Lid for the mouth of a 17 L disinfectant tank. Everything that hangs in the tank hangs from it, so pump and pipes come out together.

Datum is the mouth's centre; x to the left, y to the rear.
- Mouth: flange of 136 mm outside and 100 mm bore, with six M4 threads on a 120 mm circle, the first 30° from the front. Their heads stand up 2 mm and set the gap for a sponge gasket.
- Three PP pipes, 16 mm outside, pass through at (13, −22), (30, 8) and (−30, 8).
- Float switch: M8 stem at (0, 26), held by a nut.
- Pump lead: M12 × 1.5 gland at (−27, −24), thread 8 mm long.
- A shelf lies 56 mm above the flange.

The hanging parts weigh under 5 N, but hoses are pushed onto the pipes with about 50 N. The liquid is hypochlorous acid or 3% peroxide. 300 a year.

The pipes are PP, and welding is the surest seal round them, so the lid is PP too. It also stands up to both liquids.

It is a flat disc, 136 mm across like the flange. The 8 mm thickness comes from the gland, whose 8 mm thread gets its full length in a tapped hole. The same thickness gives the pipes a long seat before they are welded, which matters when a hose is pushed on with 50 N.

Pipe holes are 16.2 mm, a close slip fit for welding. The float's hole is 8.2 mm and the six screw holes 4.5 mm. The openings for pipes, float and gland lie inside the 100 mm bore, clear of the gasket.

A flat piece with round holes needs no tool at 300 a year: the disc and its large holes are laser-cut, and the screw holes and the gland's thread are made in a jig.

CAD program (build123d, mm):

```python
"""Tank lid."""

from functools import cache
from math import cos, radians, sin
from build123d import *

TANK_LID_AT = (-35, -40)
TANK_LID_D = 136
TANK_LID_PCD = 120
PP_T = 8
FEED_AT, OVERFLOW_AT, VALVE_AT, TANK_FLOAT_AT, PUMP_LEAD_AT = (-22, -62), (-5, -32), (-65, -32), (-35, -14), (-62, -64)
PIPE_D = 16
CUT = Mode.SUBTRACT


def holes(d, at):
    with Locations(*at):
        Circle(d / 2, mode=CUT)


def bearing(r, angle):
    """The point at radius r, so many degrees round from the front."""
    return r * sin(radians(angle)), -r * cos(radians(angle))


def about(points, origin):
    return [(x - origin[0], y - origin[1]) for x, y in points]


TANK_SCREWS = [bearing(TANK_LID_PCD / 2, 60 * k + 30) for k in range(6)]
PORTS = [FEED_AT, OVERFLOW_AT, VALVE_AT]


@cache
def make_tank_lid():
    with BuildPart() as lid:
        with BuildSketch():
            Circle(TANK_LID_D / 2)
            holes(4.5, TANK_SCREWS)
            holes(PIPE_D + 0.2, about(PORTS, TANK_LID_AT))
            holes(8.2, about([TANK_FLOAT_AT], TANK_LID_AT))
            holes(12, about([PUMP_LEAD_AT], TANK_LID_AT))  # cable gland M12 x 1.5
        extrude(amount=PP_T)
    return lid.part


result = make_tank_lid()
```
